The lower half of a small flight-controller case holds a 1.6 mm circuit board and sticks to a 23 mm square foam pad under its middle. With the datum at the centre of the board's underside, the board spans x ±24.8 and y ±26.8 mm, but stops at x 18.8 where y is above −7.2. M2.5 × 6 screws with heads 2.5 mm high come from below at (−20.5, ±22.5), (14.5, 22.5) and (20.5, −22.5), through the board into 4 mm inserts in the lid that start at its top face. The lid's walls start level with that face and follow the board 2.2 mm outside it. At x 7 on the −y side a USB plug's grip, 11 mm wide, reaches 3 mm below the board's top. Make 30 a year; loads are slight and use is dry.

Four bosses, 7.5 mm across, carry the board 5 mm above the case's underside. With a 1.6 mm floor this leaves 3.4 mm for solder tails.

From the case's underside a 6 mm screw would not reach the insert, so each head sits in a 5 mm pocket 3.6 mm deep, sunk by 1.1 mm. From there the screw passes 1.4 mm of boss and the board, and has 3 mm left in the insert.

The walls are 1.6 mm thick, follow the board's stepped outline with 0.6 mm of play, and stop 0.3 mm below its top face. That gap makes the screws clamp the board between the bosses; walls that met would take the clamping instead. A notch 11.5 mm wide, reaching 3.2 mm below the board's top, clears the USB grip.

PA12, powder-printed with the open side up, suits a thin stepped tray in this quantity.

The part in build123d (millimetres):

```python
"""Case base; z = 0 is its underside, 5 mm below the board's underside."""

from build123d import *

M25_CLEAR = 2.8
CASE_L, CASE_W, CASE_H, CASE_WALL, CASE_CORNER = 54, 58, 16, 1.6, 3
CASE_STEP, CASE_STEP_Y = 6, -5
BOARD_Z, BOARD_T, BOARD_GAP, CASE_SEAM = 5, 1.6, 0.6, 0.3
BOARD_TOP = BOARD_Z + BOARD_T
CASE_SCREWS = ((-20.5, -22.5), (-20.5, 22.5), (14.5, 22.5), (20.5, -22.5))
CASE_BOSS_D, CASE_SINK = 7.5, 3.6
BOARD_FRONT = CASE_L / 2 - CASE_STEP - CASE_WALL - BOARD_GAP
BOARD_REAR = -CASE_L / 2 + CASE_WALL + BOARD_GAP
BOARD_SIDE = CASE_W / 2 - CASE_WALL - BOARD_GAP
GH_SETBACK = 0.8
USB_GRIP_W, USB_GRIP_DROP = 11.5, 3.2  # room for the moulded grip of a USB plug
PORTS = {
    "motors": (BOARD_FRONT - GH_SETBACK, 8, 0, 18.3, 4.1, 4.3),  # JST GH, 12 pins
    "power": (BOARD_REAR + GH_SETBACK, -9, 180, 10.8, 4.1, 4.3),  # JST GH, 6 pins
    "radio": (BOARD_REAR + GH_SETBACK, 9, 180, 8.3, 4.1, 4.3),  # JST GH, 4 pins
    "alarm": (-8, GH_SETBACK - BOARD_SIDE, -90, 9.5, 4.1, 4.3),  # JST GH, 5 pins
    "usb": (7, -BOARD_SIDE, -90, 7.5, 5, 2.6),  # USB micro-B
}
UP = (Align.CENTER, Align.CENTER, Align.MIN)
DOWN = (Align.CENTER, Align.CENTER, Align.MAX)


def case_plan(inset, corner):
    """The case seen from above, stepped back where the motor socket stands."""
    x, y, step = CASE_L / 2 - inset, CASE_W / 2 - inset, CASE_STEP_Y - inset
    with BuildSketch() as plan:
        Polygon((-x, -y), (x, -y), (x, step), (x - CASE_STEP, step), (x - CASE_STEP, y), (-x, y), align=None)
        fillet(plan.vertices(), corner)
    return plan.sketch


def port_place(name):
    """On the board's top, at the socket's mouth, with +x pointing out of the case."""
    x, y, facing = PORTS[name][:3]
    return Location((x, y, BOARD_TOP), (0, 0, facing))


with BuildPart() as base:
    extrude(case_plan(0, CASE_CORNER - 0.5), amount=BOARD_TOP - CASE_SEAM, dir=(0, 0, 1))
    extrude(Pos(0, 0, CASE_WALL) * case_plan(CASE_WALL, 1), amount=CASE_H, dir=(0, 0, 1), mode=Mode.SUBTRACT)
    with Locations(*CASE_SCREWS):
        Cylinder(CASE_BOSS_D / 2, BOARD_Z, align=UP)
        Hole(M25_CLEAR / 2)
        Cylinder(2.5, CASE_SINK, align=UP, mode=Mode.SUBTRACT)
    with Locations(port_place("usb")):
        Box(4 * CASE_WALL, USB_GRIP_W, USB_GRIP_DROP, align=DOWN, mode=Mode.SUBTRACT)

result = base.part
```
